A welding gun's C-shaped arm is live at about 10 V and 12 kA, and it is bolted between two aluminium cheeks that are earthed. We need the plate that fills each gap.

The gap is 10 mm. Four bolts pass through, on a grid of 74 × 68 mm, each in a bush of 21.96 mm that does the locating. Measured from the rear lower bolt, the arm's end is 32 mm behind and its lower edge 20 below. The cheek runs on below the arm; it reaches about 102 mm forward level with the arm's lower edge and 110 near the top, and at least 97 up.

Each bolt clamps with 60 kN, and the joint must not lose that as it warms. Weld spatter and splashed water reach the edges. Two per gun, 800 a year.

Two things decide this part: it must stay hard under load, and spatter must not bridge it. Phenolic laminate creeps far less than a moulded thermoplastic and does not melt under a spark.

The plate is 10 mm thick to fill the gap. At 10 V the insulation itself needs a fraction of that; the thickness keeps a wide open edge that spatter cannot easily cross.

Its outline is about 134 × 120 mm round the four bolts. That leaves some 13,400 mm² against the arm to share 240 kN, or 18 MPa. The lower edge stands 4 mm below the arm's, on the side where sparks come from.

The bolt holes are 22.5 mm, a loose fit on the bushes. The plate then has no say in where the arm sits, and hole position is not critical. So it can be routed flat from sheet, and the same piece fits both sides. A laser would char edges this thick, and char conducts.

CAD program (FreeCAD, mm):

```python
"""Insulator. It lies flat, with x forward and y up, in the gun's coordinates: the rear lower bolt is at (792, 114)."""

import FreeCAD as App
import Part
from FreeCAD import Vector


def grid(xs, ys):
    return [(x, y) for x in xs for y in ys]


GUN_HALF = 50
GUN_CHEEK_T = 20
C_ARM_T = 40
C_BOLT_SPOTS = grid((792, 866), (114, 182))
C_BUSH = (16.5, 22, 40)
INSULATOR = [(764, 90, 8), (890, 90, 8), (898, 210, 16), (764, 210, 16)]


def rounded(corners, thickness):
    """A plate on a polygon of (x, y) corners; a third number rounds that corner."""
    points = [Vector(corner[0], corner[1], 0) for corner in corners]
    outline = Part.makePolygon(points + points[:1])
    solid = Part.Face(outline).extrude(Vector(0, 0, thickness))
    for x, y, *radius in corners:
        if radius and radius[0]:
            middle = Vector(x, y, thickness / 2)
            edges = [e for e in solid.Edges if e.CenterOfMass.distanceToPoint(middle) < 0.001]
            solid = solid.makeFillet(radius[0], edges)
    return solid


thickness = GUN_HALF - GUN_CHEEK_T - C_ARM_T / 2
plate = rounded(INSULATOR, thickness)
for x, y in C_BOLT_SPOTS:
    plate = plate.cut(Part.makeCylinder(C_BUSH[1] / 2 + 0.25, thickness + 2, Vector(x, y, -1)))

result = plate
Part.show(result)
```
